Please design the pivot housing for the leg lever, a bent 35 mm square tube with 2 mm walls. The housing sits crosswise in the lever.

It turns on the 10 mm plain shank of a bolt between two cheeks whose inner faces are 42 mm apart. Two bought plastic bushes go in, one from each end: 10 mm bore, 12 mm outside, with an 18 mm flange 1 mm thick. The flanges run against the cheeks, and the lever must swing 97° without binding.

Plates and the user's push together load the pivot with about 950 N. Indoors, no lubrication. 10,000 a year.

Length comes first: 42 mm between the cheeks, less two 1 mm flanges and 0.5 mm of play on each side, leaves 39 mm. The sleeve then stands out 2 mm on each side of the lever, which gives the weld a corner.

It is sawn from S355 tube, 16 mm outside with a 2.5 mm wall, so it starts with an 11 mm bore. Welding pulls a thin sleeve out of round, and pressed-in plastic bushes would copy that. The bore is therefore drilled and reamed to 12 mm after welding, which leaves a 2 mm wall and puts both bushes on one axis. It is masked while the lever is powder coated, since the coat would close the fit.

950 N on two bushes, each 10 mm in bore and length, is about 5 MPa.

CAD program (CadQuery, mm):

```python
"""Lever sleeve."""

import cadquery as cq

MID = 42
SLEEVE = 16
PLAY = 0.5
LEVER_BUSH = (10, 12, 18, 10)
BUSH_FLANGE = 1

LEVER_SLEEVE = dict(d=SLEEVE, wall=2.5, length=MID - 2 * BUSH_FLANGE - 2 * PLAY, bore=LEVER_BUSH[1])


def bushed(d, wall, length, bore):
    return (
        cq.Workplane("XY")
        .circle(d / 2)
        .circle(d / 2 - wall)
        .extrude(length)
        .faces(">Z")
        .workplane()
        .hole(bore)
    )


result = bushed(**LEVER_SLEEVE)
```
